On the right thigh of a leg frame, a second slotted bar widens the padded rest beside the wearer's leg. Your part holds that bar, the post, to the thigh bar.

Both bars are 20 mm square, with their inner faces in one plane and a slot for M5 screws along each middle line. Take a point on the thigh bar's middle line as datum, with y to the rear and z up. The post's middle line passes through y = 52.6, z = 3.6 and leans 10° to the rear as it rises. The thigh bar is free for fixing from z = 0 to z = 40.

The wearer's thigh pushes the post square to that plane with up to 100 N, about level with the part. A padded wrap goes over everything, so keep it thin and free of sharp corners. Ten a year.

Both bars share a face, so a flat plate across them is enough. At ten a year it is laser-cut from 3 mm 6061-T6 and tumbled to take off the edges under the wrap.

Two screws in each bar hold the post's 10° lean. They sit 40 mm apart along each middle line: at z = 0 and 40 on the thigh, and from y = 52.6, z = 3.6 upward on the post. The holes are 5.5 mm, for M5.

The outline runs 9 mm outside the four screw centres, with round corners, so it stays within the bars' outer edges.

The push bends the plate about the thigh's screw line: 100 N × 56 mm = 5.6 N m. Less the two holes, 47 mm of width remains there, so the stress is 5,600 / 70.5 mm³ = 79 MPa, against a yield of 240.

CAD program (CadQuery, mm):

```python
"""Post plate. Ties the post to the thigh. Its origin is the lower screw in the thigh, the brief's datum; here x runs to the rear and y up."""

from math import cos, radians, sin
import cadquery as cq

BAR = 20
HALF = BAR / 2
M5_CLEAR = 5.5
POST_LEAN = 10
POST_FOOT = (37, -390)
POST_PLATE_THIGH, POST_PLATE_POST = (-265, -305), (90, 130)  # screw places along each bar
PLATE_T = 3


def on_post(along):
    """The brief's (y, z) on the post's middle line, but counted from the hip pivot, 305 mm above the datum."""
    return POST_FOOT[0] + along * sin(radians(POST_LEAN)), POST_FOOT[1] + along * cos(radians(POST_LEAN))


upper, lower = POST_PLATE_THIGH
screws = [(0, upper - lower), (0, 0), *[(y, z - lower) for y, z in map(on_post, POST_PLATE_POST)]]
plate = (
    cq.Workplane("XY")
    .polyline(screws)
    .close()
    .offset2D(HALF - 1)
    .extrude(PLATE_T)
    .faces(">Z")
    .workplane(origin=(0, 0, 0))
    .pushPoints(screws)
    .hole(M5_CLEAR)
)

result = plate
```
